A rotary union sits in the end of a turning shaft, and its 23 mm stem must be kept from turning with it. Two flats, 19 mm apart, run along the stem from 4 mm behind to 16 mm beyond the outer face of a copper lid beside it. That lid starts 54 mm from the shaft's axis, has cable lugs from 90 mm on, and carries 350 A of weld current, none of which may reach the stem. The shaft floats 3 mm each way along its axis and takes the stem with it. Screw heads on the shaft's end reach out to a radius of 27 mm and stand 3.7 mm behind the lid's face. Seal drag is about 0.3 N m. Sixty a year.

The piece must hold a small torque, slide along the flats and insulate. Phenolic laminate does all three, and at 60 a year it is sawn from 9.5 mm sheet and milled.

It is a fork, 92 x 36 mm, fixed to the lid by two M5 screws 70 mm from the axis, and it ends 8 mm short of the cable lugs. The slot is 19.5 mm wide, so the stem keeps 0.5 mm of play and can float.

At full thickness the fork would pass the screw heads by only 0.7 mm when the shaft floats out. The end over the shaft is therefore milled to 6 mm, which leaves 4 mm.

The drag acts on flats 13 mm wide: 0.3 / 0.013 = 23 N on each prong. With a lever of 21.5 mm and a prong of 8.25 x 6 mm, that is 495 / 68 mm³ = 7 MPa. The slot's inner corners have a 7 mm radius, so no crack starts there.

CAD program (FreeCAD, mm):

```python
"""Torque arm. The origin lies on the shaft's axis, in the face away from the lid; z points towards the lid."""

import FreeCAD as App
import Part
from FreeCAD import Vector

BOTH = (-1, 1)
T10 = 9.53
CLEAR = {3: 3.4, 4: 4.5, 5: 5.5, 6: 6.6, 8: 9, 10: 11, 12: 13.5, 16: 17.5, 20: 22}


def grid(xs, ys):
    return [(x, y) for x in xs for y in ys]


def either(*sizes):
    """Each size to both sides."""
    return sorted({side * size for size in sizes for side in BOTH})


UNION_FLATS = (19, 20)
TORQUE_ARM, TORQUE_ARM_TIP, TORQUE_ARM_SCREWS = (92, 36), 10, grid([70], either(9))
TORQUE_FORK, TORQUE_RELIEF = (30, UNION_FLATS[0] + 0.5, 7), (32, 6)  # the gap round the stem; reach and thickness of the thin end, over the screw heads on the shaft's end


def clear(points, screw, depth):
    """Clearance holes."""
    return [Part.makeCylinder(CLEAR[screw] / 2, depth, Vector(x, y, 0)) for x, y in points]


def block(size, at=(0, 0, 0), corner=0):
    """A block that stands on the point at."""
    length, width, height = size
    shape = Part.makeBox(length, width, height, Vector(at[0] - length / 2, at[1] - width / 2, at[2]))
    if corner:
        upright = [e for e in shape.Edges if e.BoundBox.ZLength > height / 2]
        shape = shape.makeFillet(corner, upright)
    return shape


reach, thin = TORQUE_RELIEF
# keeps the union's stem from turning and lets it float with the shaft; laminate, so that no weld current passes the union
arm = block((*TORQUE_ARM, T10), (TORQUE_ARM[0] / 2 - TORQUE_ARM_TIP, 0, 0))
arm = arm.cut(block((2 * reach, TORQUE_ARM[1], T10), (0, 0, thin)))
arm = arm.cut(block((*TORQUE_FORK[:2], thin), corner=TORQUE_FORK[2]))
arm = arm.cut(clear(TORQUE_ARM_SCREWS, 5, T10))

result = arm.removeSplitter()
Part.show(result)
```
